On each hook plate of the grab's coupler head there is a wedge jaw, and the end of the coupler's wedge is exposed on the plate's outer face. I need a guard over it that also ties the jaw's two prongs together.

Measure along a line across the mouth, leaning 11° from upright, with zero near the middle of the mouth. The mouth runs from -19 to +20 mm. The upper prong covers +20 to +41 mm, and solid plate lies below -19 mm. Keep a space clear 20 mm out from the face and over the whole mouth. The hook plate is 20 mm structural steel. The guard takes knocks from rubble and walls but no rated load. One goes on each plate, so 300 a year.

A flat C standing on edge does this with one laser cut and no bending. I take 12 mm S355, which welds readily to the hook plate.

The C is 69 mm high and stands 34 mm out. Its opening is 43 mm high and 21 mm deep, so it clears both the mouth and the wedge's space. That leaves two feet, each 13 mm high, from 21.5 to 34.5 mm either side of zero. The upper foot lands wholly on the prong, with about 7 mm of prong above it for the weld, and the lower one lands on solid plate. The back of the C is 13 mm deep as well, so the bow is equally stout all round.

The outer corners have an 8 mm radius, so that it slides off what it hits, and the inner ones 4 mm.

CAD program (CadQuery, mm):

```python
"""Guard bow."""

import cadquery as cq

BOW = (34, 69, 8)
BOW_OPENING = (21, 43, 4)
BOW_T = 12

(out, high, radius), (inner, gap, inner_radius) = BOW, BOW_OPENING

opening = (
    cq.Workplane("XY")
    .box(inner, gap, BOW_T, centered=(False, True, False))
    .edges("|Z and >X")
    .fillet(inner_radius)
)

bow = (
    cq.Workplane("XY")
    .box(out, high, BOW_T, centered=(False, True, False))
    .edges("|Z and >X")
    .fillet(radius)
    .cut(opening)
)

result = bow
```
